A long cast cover closes the cable side of a welding robot's forearm. It needs a seal against dust and smoke, 1,000 a year.

Datum: the wrist's bend axis, x forward along the forearm, y across, in mm.
- The forearm has a recess for the seal, 1.4 deep. Its outer edge runs from x = 40.9 (R39.9 corners) to x = -354.9 (R18.9), and tapers from y = ±41.0 in front to ±35.8 behind.
- Inside the recess the floor drops away into the cable room, at x = 37 and y = ±37 in front (R35.5 corners), narrowing to y = ±33 at x = -192, and at x = -350 and y = ±32 behind (R14).
- The cover lands on the metal round the recess. Its nose ends at x = 43, and its underside is hollow from x = 36 to x = -350.
- Six M5 screws hold it, at x = -172, -256 and -340, y = ±42. In front, only a hook on a pin holds it down.
- It is laid on and then slid 4.5 forward onto that pin.

The front 200 mm of the cover has no screws, so the seal must close under little force. Solid rubber would lift the nose. I choose closed-cell foam, 2 thick: the recess presses it to 1.4, a squeeze of 30 %, and closed cells keep smoke from seeping through.

The shape is one closed ring, 3.5 wide and 395 long. Its outer edge lies 0.2 inside the recess, so it drops in without being stretched. Its inner edge stays at least 0.1 outside the edge of the cable room, so the foam rests on the floor and cannot hang into the cables. The recess does not hold the ring's tail when the cover slides forward. The rear edge of the cover's hollow starts 4.5 further back, over foam that stands 0.6 proud, and can push it off the floor into the cable room, as the recess has no inner wall. So the foam must have a self-adhesive back and be stuck to the recess floor, and the cover's tail must be held about 2 up until its nose is on the pin. The nose starts at x = 38.5, over the front of the ring, and can drag the foam's top over the edge of the recess and nip it on the metal. So the foam ahead of the nose must be pressed flush with a thin blade as the cover slides.

It runs inside all six screws, so it needs no holes and no screw can leak past it.

A steel-rule die cuts the ring from sheet in one piece, without a joint.

CAD program (CadQuery, mm):

```python
"""Forearm gasket."""

import cadquery as cq

GASKET = 2

SIDE_COVER_ROOM, SIDE_GASKET = [(36, -36, 35), (36, 36, 35), (-350, 31, 14), (-350, -31, 14)], (1.2, 4.7)  # the hollow in the cover, and how far outside it the gasket's two edges lie


def prism(points, by):
    """The outline that lies so far outside another, as thick as the gasket."""
    return (
        cq.Workplane("XY")
        .polyline([(u, v) for u, v, _ in points])
        .close()
        .offset2D(by, "intersection")
        .extrude(GASKET)
        .edges("|Z").edges(">X").fillet(points[0][2] + by)
        .edges("|Z").edges("<X").fillet(points[2][2] + by)
    )


gasket = prism(SIDE_COVER_ROOM, SIDE_GASKET[1]).cut(prism(SIDE_COVER_ROOM, SIDE_GASKET[0]))

result = gasket
```
